Wet gloves open and close this screw cap on a spraying drone's tank at every refill. Heights are from the tank's roof: the neck has an 83 × 2 mm male thread from 5.5 mm to its top at 16 mm, a flange 89 mm across whose upper face is at 2 mm, and a foam gasket, 83 mm outside and 72 mm inside, that seals when squeezed to 1.4 mm; behind the neck's axis a rubber bung, 3 mm high, begins at 50 mm and a metal bar at 53 mm. Cables cross at 24 mm, and the tank slides out forward from under them before the cap is opened. Inside there are crop chemicals and up to 0.1 bar from sloshing, and 200 caps are needed each year.

Grip and an even squeeze on the gasket decide the shape. At 200 a year a mould doesn't pay, so the cap is turned from PP, which resists the chemicals, and its grip is milled.

The outside is 94 mm, which leaves 3 mm to the bung and 6 mm to the bar. Sixteen flutes, 3 mm deep, run 13 mm down from the top, and the lowest 5 mm stays a full ring. Behind a flute the wall is still 2 mm at its thinnest, over the thread's relief.

The cap is 18 mm high with a 3 mm top, so closed it ends 20.4 mm above the roof, under the cables. Its rim then hovers 0.4 mm over the flange, which stops anyone from crushing the foam much further. About four turns of thread engage.

At 0.1 bar the top bends with roughly 2.4 MPa, little for PP.

CAD program (CadQuery, mm):

```python
"""Tank cap. z = 0 is its top, which lies 20.4 mm above the tank's roof when closed."""

import cadquery as cq

NECK_D = 83
CAP_D, CAP_H, CAP_TOP_T, CAP_RELIEF, CAP_EDGE = 94, 18, 3, 3.5, 1.5
CAP_FLUTES = (16, 10, 3, 13)  # count, cutter, depth, length


def half_section(*points):
    """The closed outline through (radius, z) points, to be revolved about z."""
    return cq.Workplane("XZ").polyline(points).close()


def flutes(diameter, count, cutter, depth, length):
    """What a cutter takes out of a rim, from z = 0 down."""
    return (
        cq.Workplane("XY")
        .polarArray((diameter + cutter) / 2 - depth, 0, 360, count)
        .circle(cutter / 2)
        .extrude(-length)
    )


CAP_TOP_SIDE = [(CAP_D / 2 - CAP_EDGE, 0), (CAP_D / 2, -CAP_EDGE)]
CAP_INSIDE = [
    (NECK_D / 2 + 1, -CAP_H),
    (NECK_D / 2, 1 - CAP_H),
    (NECK_D / 2, -CAP_TOP_T - CAP_RELIEF),
    (NECK_D / 2 + 0.5, -CAP_TOP_T - CAP_RELIEF),
    (NECK_D / 2 + 0.5, -CAP_TOP_T),
]

cap = (
    half_section((0, 0), *CAP_TOP_SIDE, (CAP_D / 2, -CAP_H), *CAP_INSIDE, (0, -CAP_TOP_T))
    .revolve(360, (0, 0, 0), (0, 1, 0))
    .cut(flutes(CAP_D, *CAP_FLUTES))
)

result = cap
```
